At the front end of a rover's right rocker leg, this housing carries the pivot on which a two-wheel bogie swings 35° each way. From the pivot's axis and the housing's middle plane: two 608 bearings (22 x 7 mm) fill 10 mm to each side, with their spacer, and go in from inboard, under a cap 45 mm across and 4 mm thick whose outer face lies 15 mm inboard; the bogie's face turns 15.5 mm outboard. From that face comes the bogie's 8 mm axle, with a 12 mm collar that bears on the outboard bearing's inner ring. The 20 mm leg tube comes from behind, in line with the pivot, and ends 26 mm from it; M3 set screws cross it at 34 mm. A 4 mm stop pin, 14.5 mm from the pivot and 31° above the tube's line produced forward, reaches 21 mm outboard. Four 1.3 mm leads enter from above into the tube. A landing puts 42 N on a wheel 86.5 mm outboard. Fifty a year.

The wheel load tips the bearings: 42 N × 86.5 mm over the 13 mm between their centres is 280 N, and with half the load itself 300 N, or about 2 MPa on a printed seat. PETG bears that, so the housing is printed and a single seat bored for both bearings, 0.06 mm tight.

The seat ends at a shoulder on the outboard side, and the cap closes the other. Three pilot holes for its tapping screws lie between bearing and rim. The round body is 42 mm across, which leaves room for them and for the stop pin's reamed seat, 18 mm deep from the outboard face. Only at its mouth is room short: the 5 mm chamfer leaves the face a radius of 16 mm and the seat reaches 16.5 mm, so its outer edge is open for the first 0.5 mm, and the other 17.5 mm close round the pin.

A square neck leads back to a 28 mm socket, 17 mm deep. Thin nuts for the set screws lie in pockets in its wall, since plastic threads would strip. A 6 mm hole in the top of the neck brings the leads into a pocket at the tube's end.

The part in CadQuery (millimetres):

```python
"""Right housing."""

import math
import cadquery as cq

ROCKER_TILT = 14  # the rocker's legs stand square to each other, turned nose up by this; both sides stand alike, as on a flat floor
TAPPING_PILOT = 1.8
B608 = (8, 12.5, 22, 7)  # bore, inner ring, outside, width
LEAD_IN = 0.5
PRESS = 0.06
TUBE_D = 20
SOCKET_D = 28
SOCKET_PLAY = 0.2
CROSS_HOLE_D, WIRE_POCKET_D = 3.3, 14
LEG_NUT_SEAT = 11.8
BLOCK_HALF = 14.5
NUT_TRAP = 5.7
JOINT_W = 30  # knuckle, housing and motor clamp, along their axes
HOUSING_D, HOUSING_CHAMFER, HOUSING_NECK, HOUSING_SEAT, HOUSING_CROSS, HOUSING_SOCKET = 42, 5, 27, 26, 34, 43
RECESS_D = 13  # clears the inner rings and the axle's collar
NECK_HOLE_D, NECK_HOLE_AT = 6, 20.5  # for the leads
CAP_D = 45
CAP_T = 4
CAP_SCREW_R = 17.5
BOGIE_STOP_D, BOGIE_STOP_L, BOGIE_STOP_R, BOGIE_STOP_OUT = 4, 24, 14.5, 6
BOGIE_SPACER_L = 6
X, Y, Z = cq.Vector(1, 0, 0), cq.Vector(0, 1, 0), cq.Vector(0, 0, 1)


def ray(angle):
    """A direction in the side view, counted from forward toward up."""
    return cq.Vector(math.cos(math.radians(angle)), 0, math.sin(math.radians(angle)))


BEARING_Y = BOGIE_SPACER_L / 2 + B608[3]  # the bogie bearings' outer faces, from the housing's middle
BOGIE_STOP = ray(45 - ROCKER_TILT) * BOGIE_STOP_R  # in the housing; it stands ahead of the pivot


def boss(start, way, d, length):
    return cq.Workplane(cq.Solid.makeCylinder(d / 2, length, start, way))


def seat(mouth, way, d, depth):
    """A bore with a lead-in chamfer."""
    lead_in = cq.Solid.makeCone(d / 2 + LEAD_IN, d / 2, LEAD_IN, mouth, way)
    return boss(mouth, way, d, depth).union(cq.Workplane(lead_in))


def drill_point(end, way, d):
    return cq.Workplane(cq.Solid.makeCone(d / 2, 0, 0.3 * d, end, way))


face = JOINT_W / 2
mouth, depth = BOGIE_STOP - Y * face, BOGIE_STOP_L - BOGIE_STOP_OUT

neck = (
    cq.Workplane("XY", origin=(-HOUSING_NECK, 0, 0))
    .box(HOUSING_NECK, JOINT_W, 2 * BLOCK_HALF, centered=(False, True, True))
    .edges("|X")
    .chamfer(HOUSING_CHAMFER)
)

housing = (
    cq.Workplane("XZ", origin=(0, face, 0))
    .circle(HOUSING_D / 2)
    .extrude(JOINT_W)
    .faces("<Y")
    .edges()
    .chamfer(HOUSING_CHAMFER)
    .union(neck)
    .union(boss(X * (2 - HOUSING_NECK), X * -1, SOCKET_D, HOUSING_SOCKET - HOUSING_NECK + 2))
    .cut(boss(Y * face, Y * -1, CAP_D + 0.4, CAP_T))
)

# The bore for a leg tube, and the pocket for the leads behind it.
pocket = NECK_HOLE_AT - 5
housing = (
    housing
    .cut(seat(X * -HOUSING_SOCKET, X, TUBE_D + SOCKET_PLAY, HOUSING_SOCKET - HOUSING_SEAT))
    .cut(boss(X * -pocket, X * -1, WIRE_POCKET_D, HOUSING_SEAT - pocket))
)

# Two pockets that open into the bore of a socket, and the cross hole through them.
cross = cq.Workplane("XZ", origin=(-HOUSING_CROSS, 0, 0))
housing = (
    housing
    .cut(cross.circle(CROSS_HOLE_D / 2).extrude(JOINT_W / 2 + 1, both=True))
    .cut(cross.polygon(6, NUT_TRAP / math.cos(math.pi / 6)).extrude(LEG_NUT_SEAT, both=True))
    .cut(boss(X * -NECK_HOLE_AT, Z, NECK_HOLE_D, HOUSING_D / 2))
)

housing = (
    housing
    .cut(seat(Y * (face - CAP_T), Y * -1, B608[2] - PRESS, face - CAP_T + BEARING_Y))
    .cut(seat(Y * -face, Y, RECESS_D, face))
)

# A blind seat for a pin, reamed tight.
housing = (
    housing
    .cut(seat(mouth, Y, BOGIE_STOP_D - PRESS, depth))
    .cut(drill_point(mouth + Y * depth, Y, BOGIE_STOP_D - 0.2))
)

cap_screws = (
    cq.Workplane("XZ", origin=(0, face - CAP_T, 0))
    .polarArray(CAP_SCREW_R, 0, 360, 3)
    .circle(TAPPING_PILOT / 2)
    .extrude(9)
)
housing = housing.cut(cap_screws)

result = housing
```
